Please design the plate that closes the top of a quadcopter's hub. Measure from the hub's centre, with arms at 0, 90, 180 and 270 degrees.

Each arm is a 14 mm tube that starts 25 mm out, its crown level with your underside. A rubber strip centred 47 mm out presses it up against you with about 270 N. Each motor adds 12 N of lift, 292.5 mm out. Four M3 bolts per arm, with metal sleeves under you, stand 40 and 62 mm out and 11 mm to either side.

Four M3 standoffs for a deck sit on top, 45 mm out on the diagonals. Two M3 nuts lie below, 72 mm out at -45 and 135 degrees; a socket must reach them from above. Motor leads rise through the middle. A dome surrounds you at 78.7 mm radius.

It flies, so keep it light. Outdoor use; 2,000 a year.

The tubes' push settles the thickness. Between bolts 22 mm apart, 270 N gives a moment of 270 × 22 / 4 = 1,485 N mm. Along the arm 50 mm of plate resists it, less an 18 mm slot over the tube. In 2 mm sheet that is 1,485 / 21.3 = 70 MPa, against a yield of 276 for 6061-T6, which leaves room for thrust. In 1 mm it would be about 280.

The plate is laser-cut, deburred and anodised; a flat part needs no tool. At 154 mm across it clears the dome by 1.7 mm. A 54 mm opening passes the leads.

Eight windows save weight where no load runs. They leave a band 38 mm wide over each arm, for the bolts, and one of about 20 mm along each diagonal, for the deck's standoffs. Notches in the rim on the diagonals let a socket down to the two nuts. There are four, so the plate fits any way round.

CAD program (build123d, mm):

```python
"""Upper plate."""

from math import cos, radians, sin
from build123d import *

M3_CLEAR = 3.4
PIN_D = 2
HUB_PLATE_T = 2  # takes the push and the moments of the arms
ARM_ANGLES = (0, 90, 180, 270)
DIAGONALS = (45, 135, 225, 315)
UPPER_D = 154
UPPER_OPENING_D = 54
UPPER_WINDOW, UPPER_WINDOW_R = [(33, 19), (65, 19), (58, 36), (50, 36)], 2
UPPER_NOTCH = [(66, -7), (80, -16), (80, 16), (66, 7)]
UPPER_SLOT_X, UPPER_SLOT_L, UPPER_SLOT_W = 64, 18, 3
UPPER_SMALL_HOLES = [(x, y) for x in (55, 72) for y in (-10, 10)]
OUTER_BOLT_R, BOLT_ASIDE = 62, 11
INNER_BOLT_R = 40
OUTER_BOLTS, INNER_BOLTS = [[(r, -BOLT_ASIDE), (r, BOLT_ASIDE)] for r in (OUTER_BOLT_R, INNER_BOLT_R)]
DECK_POST_R = 45


def turned(points, angle):
    """Points of the XY plane, turned about the origin."""
    c, s = cos(radians(angle)), sin(radians(angle))
    return [(x * c - y * s, x * s + y * c) for x, y in points]


def round_hub(points, angles=ARM_ANGLES):
    """The same points at each arm."""
    return [p for a in angles for p in turned(points, a)]


def rounded_polygon(points, radius):
    with BuildSketch() as outline:
        with BuildLine():
            Polyline(*points, close=True)
        make_face()
        fillet(outline.vertices(), radius)
    return outline.sketch


HANGER_BOLTS = round_hub(INNER_BOLTS, ARM_ANGLES[1::2])
HUB_BOLTS = round_hub(OUTER_BOLTS) + round_hub(INNER_BOLTS, ARM_ANGLES[::2])
DECK_POSTS = round_hub([(DECK_POST_R, 0)], DIAGONALS)


def window_pair(points, radius):
    """A window to each side of an arm."""
    window = rounded_polygon(points, radius)
    with BuildSketch() as pair:
        add(window)
        mirror(about=Plane.XZ)
    return pair.sketch


windows, notch = window_pair(UPPER_WINDOW, UPPER_WINDOW_R), rounded_polygon(UPPER_NOTCH, 3)
with BuildPart() as plate:
    with BuildSketch():
        Circle(UPPER_D / 2)
        Circle(UPPER_OPENING_D / 2, mode=Mode.SUBTRACT)
        with PolarLocations(0, len(ARM_ANGLES)):
            add(windows, mode=Mode.SUBTRACT)
        with PolarLocations(0, len(DIAGONALS), start_angle=DIAGONALS[0]):
            add(notch, mode=Mode.SUBTRACT)
        with PolarLocations(UPPER_SLOT_X, len(ARM_ANGLES)):
            SlotOverall(UPPER_SLOT_L, UPPER_SLOT_W, mode=Mode.SUBTRACT)
        with Locations(*HUB_BOLTS, *HANGER_BOLTS, *DECK_POSTS):
            Circle(M3_CLEAR / 2, mode=Mode.SUBTRACT)
        with Locations(*round_hub(UPPER_SMALL_HOLES)):
            Circle(PIN_D / 2, mode=Mode.SUBTRACT)
    extrude(amount=HUB_PLATE_T)

result = plate.part
```
